At the end of a robot arm, a force sensor sits between the last joint and the tool. This part is the shell that joins joint and sensor. Heights are from the tool face, toward the arm.

- Joint: Ø78.96 spigot from 45.55 to 54.05, with eight radial M3 threads at 49.55, at 22.5° and every 45°, the first moved to 32.5°. A cover ring, Ø91 outside and 1.2 thick, lies from 45.55 to 55.55.
- Sensor: Ø77, seated at 16.5; six M3 × 8 on Ø71 from 30°, through a 4 mm rim; two 3 mm dowels on that circle, at 120° and 300°.
- Tool plate: Ø63, passes through the middle with an O-ring at height 12, and must touch nothing rigid.
- Circuit board Ø74 at 34.5.
- M8 socket at 0°, height 32, its M8 × 1 thread starting at radius 42.5.
- Below 6.5 the tool needs free space.

Stops reach 136 N m. IP54. Yearly need: 4,000.

The sensor reads true only if all force passes through it, so the shell clears the tool plate by 0.5 mm all round. Its floor has a Ø64 hole, in which the plate's O-ring keeps dust out.

I turn it from thick 6061-T6 tube, Ø90 outside, then drill it, mill the socket's recess and anodise it. The bore is Ø79 from the joint down to the sensor's seat, which makes one cut fit spigot, sensor and board and leaves a 5.5 mm wall. The floor is 10 mm thick, enough for 5.5 mm of M3 thread with its drill point still blind.

At the joint end the outside steps down to Ø88.6 to go under the cover ring. Eight countersunk holes take the radial screws. In a 136 N m stop each carries 136 / (8 × 0.0395) = 430 N. The hole that is out of step lets the shell go on one way only.

A flat recess, 22 × 18 mm and 2.5 deep, gives the socket's flange a level seat.

The part in CadQuery (millimetres):

```python
"""Tool housing."""

import math
import cadquery as cq

TOOL_OFFSET = 116.55
PRESS = 0.02
LEAD_IN = 0.5
PITCH = {3: 0.5, 4: 0.7, 5: 0.8, 6: 1, 8: 1.25}
CLEARANCE = {3: 3.4, 4: 4.5, 5: 5.5, 6: 6.6}
SLEEVE_BORE, SLEEVE_END = 39.5, 3.5
WRIST_SCREWS, WRIST_SCREW_AT, WRIST_SCREW, WRIST_KEY_SHIFT = 8, -1, (3, 10), 10
COUNTERSINK = 6.8  # ISO 10642 M3

RADIUS = 45.5
OUT = 66  # axes' crossing to the middle of the output's flat ring
RING = (10, 1.2)  # flat ring: width, thickness
UNDER_RING = RADIUS - RING[1]

TOOL_RADIUS, TOOL_STEP, TOOL_EDGE = 45, 6.5, 2
TOOL_SPIGOT = 31.5
TOOL_TOP = TOOL_OFFSET - OUT
SENSOR_AT = 16.5
TOOL_GAP = 0.5
SENSOR_SCREWS = (35.5, 6, 3, 8)
RIM_DOWEL = (3, 8, 4.5, 120)
SOCKET_AT, SOCKET_FACE, SOCKET_RECESS, SOCKET_THREAD = 32, 42.5, (22, 18), 8  # recess: length round the housing, width


def polar(radius, angle, z=0):
    return (radius * math.cos(math.radians(angle)), radius * math.sin(math.radians(angle)), z)


def wrist_screw_places():
    """The first screw stands out of step, so that the holes match one way only."""
    angles = [360 * (k + 0.5) / WRIST_SCREWS + WRIST_KEY_SHIFT * (k == 0) for k in range(WRIST_SCREWS)]
    return [cq.Plane(origin=polar(UNDER_RING + 0.3, angle, TOOL_TOP + WRIST_SCREW_AT), xDir=(0, 0, 1), normal=polar(1, angle))
            for angle in angles]


def tool_housing_section():
    bore = TOOL_SPIGOT + TOOL_GAP
    shoulder, end = TOOL_TOP - RING[0] / 2, TOOL_TOP + SLEEVE_END
    return [
        (bore, TOOL_STEP + 0.3), (bore + 0.3, TOOL_STEP),
        (TOOL_RADIUS - TOOL_EDGE, TOOL_STEP), (TOOL_RADIUS, TOOL_STEP + TOOL_EDGE),
        (TOOL_RADIUS, shoulder), (UNDER_RING, shoulder),
        (UNDER_RING, end - 0.3), (UNDER_RING - 0.3, end),
        (SLEEVE_BORE + LEAD_IN, end), (SLEEVE_BORE, end - LEAD_IN),
        (SLEEVE_BORE, SENSOR_AT),
        (bore + LEAD_IN, SENSOR_AT), (bore, SENSOR_AT - LEAD_IN),
    ]


housing = cq.Workplane("XZ").polyline(tool_housing_section()).close().revolve(360, (0, 0), (0, 1))

# countersunk holes for the wrist screws
for place in wrist_screw_places():
    housing = (
        housing.copyWorkplane(cq.Workplane(place))
        .pushPoints([(0, 0)])
        .cskHole(CLEARANCE[WRIST_SCREW[0]], COUNTERSINK + 0.92, 90, 7)
    )

# sensor threads, with the tap drill three pitches deeper, and dowels
circle, count, thread, _ = SENSOR_SCREWS
housing = (
    housing.copyWorkplane(cq.Workplane("XY", origin=(0, 0, SENSOR_AT)))
    .polarArray(circle, 30, 360, count)
    .cboreHole(thread - PITCH[thread], thread, 5.5, 5.5 + 3 * PITCH[thread])
    .copyWorkplane(cq.Workplane("XY", origin=(0, 0, SENSOR_AT)))
    .polarArray(circle, RIM_DOWEL[3], 360, 2)
    .hole(RIM_DOWEL[0] - PRESS, RIM_DOWEL[2])
)

# socket on the side
housing = (
    housing.copyWorkplane(cq.Workplane("YZ", origin=(SOCKET_FACE, 0, SOCKET_AT)))
    .pushPoints([(0, 0)])
    .slot2D(*SOCKET_RECESS)
    .cutBlind(TOOL_RADIUS - SOCKET_FACE + 1)
    .pushPoints([(0, 0)])
    .hole(SOCKET_THREAD, 6)
)

result = housing
```
